Please design the output gear of a side brush drive, 300,000 a year. It turns a sweeping brush under a robot's front corner at 280 rpm, with 0.05 N m and up to 0.2 N m when hair catches.

Heights are from the floor, on the brush's upright axis:
- driving pinion: 18 teeth of module 0.8, unshifted, 21.6 mm away, between 27 and 32.8 mm; the ratio here is 2:1
- ball bearing: 8 mm bore, 16 mm outside, from 12.5 to 17.5 mm, fitted from below onto this gear
- upper support: a fixed journal of 2.8 mm diameter, its tip at 29.2 mm and its shoulder at 32.2 mm
- brush hub: a hexagon socket 6.55 mm across flats, from 7 to 10.4 mm, held by a 2.9 mm thread-forming screw from below.

The brush is changed by the user. Dust and some damp reach the lower end.

Gear, shaft and brush drive can be one acetal moulding, with no joint to work loose. The 36 teeth are 4.6 mm wide. A jam puts 0.2 N m / 14.4 mm = 14 N on them, which is light for module 0.8.

Below the teeth, a 10 mm hub runs down to a shoulder at 17.5 mm. The bearing is pressed against it on a seat of 8.06 mm. Under the seat the shaft becomes a hexagon, 6.5 mm across flats. Its corners measure 7.5 mm, so the 8 mm bearing passes over it. The hexagon ends at 7 mm, level with the floor of the brush's socket, and the screw clamps the brush there.

The top has a 3 mm bore for the fixed journal, which steadies the gear above the single bearing. The bore and the screw's 2.3 mm pilot hole are cored from opposite ends and meet at 16 mm, so the long hub has no solid core to sink. A ring 2.2 mm deep lightens the gear's face.

The model, in CadQuery:

```python
"""Brush gear."""

import math
import cadquery as cq


def polar(radius, angle):
    return radius * math.cos(math.radians(angle)), radius * math.sin(math.radians(angle))


WALL = 2
DRAFT = 0.6
BIG_PILOT = 2.3
BAY_Z = 21
FLOOR_Z = BAY_Z + WALL
FLOOR_TOP = FLOOR_Z + WALL
COARSE = 0.8
BACKLASH = 0.12
BRUSH_TEETH = 36
CASE_WALL = 1.6
CASE_DEEP = 13.4
OUTPUT_FROM, OUTPUT_TO = 8.2, 12.8
GRIP = 0.03  # on the radius, where a bearing's ring is pressed into plastic or onto it
WHEEL_HEX = 6.5
CASE_TOP = FLOOR_TOP + CASE_WALL + CASE_DEEP  # underside of the gear case's cover


def turned(*corners):
    """A solid of revolution about an upright axis; corners are (r, z)."""
    return cq.Workplane("XZ").polyline(corners).close().revolve(360, (0, 0, 0), (0, 1, 0))


def teeth(plane, module, count):
    """An involute spur gear's outline, with a tooth on +x."""
    pitch, pressure = module * count / 2, math.radians(20)
    base, tip, root = pitch * math.cos(pressure), pitch + module, pitch - module * 1.25
    involute = lambda a: math.tan(a) - a
    half = (math.pi * module / 2 - BACKLASH / 2) / (2 * pitch) + involute(pressure)
    angle = lambda r: math.degrees(half - involute(math.acos(min(1, base / r))))
    middle = (base + tip) / 2
    outline = plane.moveTo(*polar(root, -angle(base)))
    for k in range(count):
        a = 360 * k / count
        outline = (
            outline.lineTo(*polar(base, a - angle(base)))
            .threePointArc(polar(middle, a - angle(middle)), polar(tip, a - angle(tip)))
            .lineTo(*polar(tip, a + angle(tip)))
            .threePointArc(polar(middle, a + angle(middle)), polar(base, a + angle(base)))
            .lineTo(*polar(root, a + angle(base)))
        )
        if k < count - 1:
            outline = outline.lineTo(*polar(root, a + 360 / count - angle(base)))
    return outline.close()


BRUSH_BEARING_Z = 12.5

z, top = BRUSH_BEARING_Z, CASE_TOP - OUTPUT_FROM
bottom = CASE_TOP - OUTPUT_TO

gear = teeth(cq.Workplane("XY", origin=(0, 0, bottom)), COARSE, BRUSH_TEETH).extrude(top - bottom)
gear = gear.cut(cq.Workplane("XY", origin=(0, 0, top)).circle(11).circle(5).extrude(-2.2))

# the shaft, with the bearing's seat
shaft = turned(
    (0, bottom),
    (5, bottom),
    (5 - (bottom - z - 5) * math.tan(math.radians(DRAFT)), z + 5),
    (4 + GRIP, z + 5),
    (4 + GRIP, z + 0.3),
    (3.7, z),
    (0, z),
)

# the wheel's hexagon narrows downwards
wheel_hex = (
    cq.Workplane(cq.Plane((0, 0, z), (1, 0, 0), (0, 0, -1)))
    .polygon(6, WHEEL_HEX / math.cos(math.radians(30)))
    .extrude(z - 7, taper=DRAFT)
)

# The hole for a thread-forming screw, with a lead-in, and the wider bore above it
bore = turned(
    (0, 7),
    (BIG_PILOT / 2 + 0.3, 7),
    (BIG_PILOT / 2, 7.3),
    (BIG_PILOT / 2 - 0.009 * (16 - 7), 16),
    (1.35, 16),
    (1.5, top - 3),
    (1.5, top),
    (0, top),
)

result = gear.union(shaft).union(wheel_hex).cut(bore)
```
